One of our robot's two swing heads must stand well above the yoke that lifts it; this part joins them. Origin: the middle of the yoke bar's lower edge, z up. The bar is 22 high and has a recess in its front, 50.4 wide and 6 deep, with M5 screws coming from behind at x = ±14, z = 10. The head's rear face sits on your front face from z = 126 to 140, with M5 threads at x = ±14, z = 133. Higher up, a cable chain's bracket brings M4 screws from the front at x = ±17.5, z = 224 and 242. The tower's cap passes 5 behind the recess's floor. The head weighs 10 N, acting 46 in front of you, and its arm carries 15 N at 158. Under these loads the arm's tip should sink by less than 0.5 mm through your part. Pressing into a pipette tip briefly pushes it up with 100 N. Splashes of solvent and alkali; 50 a year.

Stiffness decides the material. The load is 15 × 158 + 10 × 46 = 2,830 N mm, and it bends the free 104 mm between yoke and head. A plate 50 x 6 has a second moment of 900 mm⁴. In steel it tilts by 2,830 × 104 / (210,000 × 900) = 0.0016 rad, so the arm's tip sinks 0.25 mm. Aluminium would let it sink about 0.75, over the limit. Pressing into a tip gives 15,800 N mm on a section modulus of 300 mm³, or 53 MPa, which the steel bears easily.

The plate fills the yoke's recess flush and runs straight up to 248, just past the chain's upper screws. It is laser cut from 6 mm mild steel, drilled from both sides and powder coated.

The holes for yoke and chain are tapped in the plate itself. Those for the head are countersunk from behind, because the cap passes too close for screw heads.

CAD program (CadQuery, mm):

```python
"""Riser plate. It lies flat: x across, y up the tower (the brief's z), z toward the swing head, with its rear face on z = 0."""

import cadquery as cq

CLEAR = {3: 3.4, 4: 4.5, 5: 5.5, 6: 6.6}
MOUNT_W, MOUNT_T, MOUNT_SCREW_X, MOUNT_SCREW_Z, MOUNT_ABOVE = 50, 6, 14, 10, 122
HEAD_RISE = {"left": 15, "right": 126}
CHAIN_SCREWS = [(x, z) for x in (-17.5, 17.5) for z in (98, 116)]
SWING_BASE = 14

MOUNT_HOLES = [(-MOUNT_SCREW_X, MOUNT_SCREW_Z), (MOUNT_SCREW_X, MOUNT_SCREW_Z)]
rise = HEAD_RISE["right"]

plate = (
    cq.Workplane("XY")
    .box(MOUNT_W, rise + MOUNT_ABOVE, MOUNT_T, centered=(True, False, False))
    .edges("|Z")
    .fillet(2)
    .faces(">Z")
    .workplane(origin=(0, 0, 0))
    .pushPoints(MOUNT_HOLES)
    .hole(5)
    .faces("<Z")
    .workplane(origin=(0, rise + SWING_BASE / 2, 0))
    .pushPoints([(x, 0) for x, _ in MOUNT_HOLES])
    .cskHole(CLEAR[5], 2.24 * 5, 90)
    .faces(">Z")
    .workplane(origin=(0, rise, 0))
    .pushPoints(CHAIN_SCREWS)
    .hole(4)
)

result = plate
```
